A scraper blade hangs on two steel arms, and each arm swings on a fixed pin. Design the bearing between arm and pin. Datum: the arm's inner face.
- The arm is 8 thick with a reamed 20 mm hole.
- The steel pin is 15.9 in diameter.
- On the inner side, a fixed steel boss faces the arm 3 away. The arm must not rub on it.
- On the outer side, a loose thrust washer of 17 bore lies 0.5 from the arm.
- Load across the pin: 1.6 kN in work and about 6 kN when the blade hits something.
- The arm swings about 15°, slowly and often.
- Wet manure, and grease only when somebody remembers.
- It must be replaceable without a new arm.

Slow swinging under load, with dirt and little grease, suits a plain bush in phosphor bronze. It does not rust onto the pin, and it wears before the pin does.

The bore is 16.2, which leaves 0.3 on the pin before pressing closes it a little. That is loose, but a blade pivot needs room for dirt and for two arms that are not quite in line. The bore bears over 10 mm, so 1.6 kN makes 10 MPa and a 6 kN blow 38 MPa.

The seat is turned 0.05 over the 20 mm hole, so the bush presses in and can be pressed out again. A 26 mm flange, 2.5 thick, stands between arm and boss with 0.5 to spare and takes side thrust there. The other end is flush with the arm, where the washer does that job. A chamfer on the seat starts it into the hole.

Seat and bore are turned in one chucking, so they share an axis.

The model, in OpenSCAD:

```openscad
// Pivot bush.

$fn = 96;

ARM_T = 8;
BUSH_D = 20;
BUSH_BORE = 16.2;
BUSH_PRESS = 0.05;
BUSH_FLANGE_D = 26;
BUSH_FLANGE = 2.5;

seat = (BUSH_D + BUSH_PRESS) / 2;

// (radius, z) points, to be revolved about z.
rotate_extrude()
    polygon([
        [BUSH_BORE / 2, -BUSH_FLANGE],
        [BUSH_FLANGE_D / 2, -BUSH_FLANGE],
        [BUSH_FLANGE_D / 2, 0],
        [seat, 0],
        [seat, ARM_T - 0.5],
        [seat - 0.5, ARM_T],
        [BUSH_BORE / 2 + 0.5, ARM_T],
        [BUSH_BORE / 2, ARM_T - 0.5]
    ]);
```
